The slanted corner face of a cabinet's right door is a large plain white surface, and the customer wants a small coloured accent on it at about chest height. The face is flat steel sheet, 143 mm wide between its front bend and its free edge, and runs far above and below. The accent must lie flat, leave no edge to catch a sleeve, and stand wiping with workshop cleaners. No holes may be made in the door for it. It carries no load; 12 are needed a year.

A thin plate, bonded on, needs no holes. I use 1 mm stainless 304: stiff enough to stay flat while it is handled, thin enough to stand barely proud, and it will not rust under a scratch in its paint. A printed film would be cheaper in effort but lifts at its corners when wiped often.

The plate is 65 mm wide and 145 mm high, and sits from 60 to 125 mm across the face, clear of both the bend and the free edge. Its upper and lower edges slant; that is a matter of looks. All five corners have a 3 mm radius. The rim stands 1 mm proud all round and is sharp from the laser, so its front edge is deburred and rounded by about 0.3 mm before painting; then nothing catches.

It is laser-cut in one pass, deburred and painted, with no bend or hole.

The part in CadQuery (millimetres):

```python
"""Door inset, drawn where it sits: x runs across the door's corner face from the front bend, y is the height above the floor, and the bonded back is z = 0."""

import cadquery as cq

INSET_T = 1
INSET_OUTLINE = [(60, 1291), (75, 1291), (125, 1372), (125, 1436), (60, 1410)]
INSET_RADIUS = 3


def make_door_inset():
    return (
        cq.Workplane("XY")
        .polyline(INSET_OUTLINE)
        .close()
        .extrude(INSET_T)
        .edges("|Z")
        .fillet(INSET_RADIUS)
    )


result = make_door_inset()
```
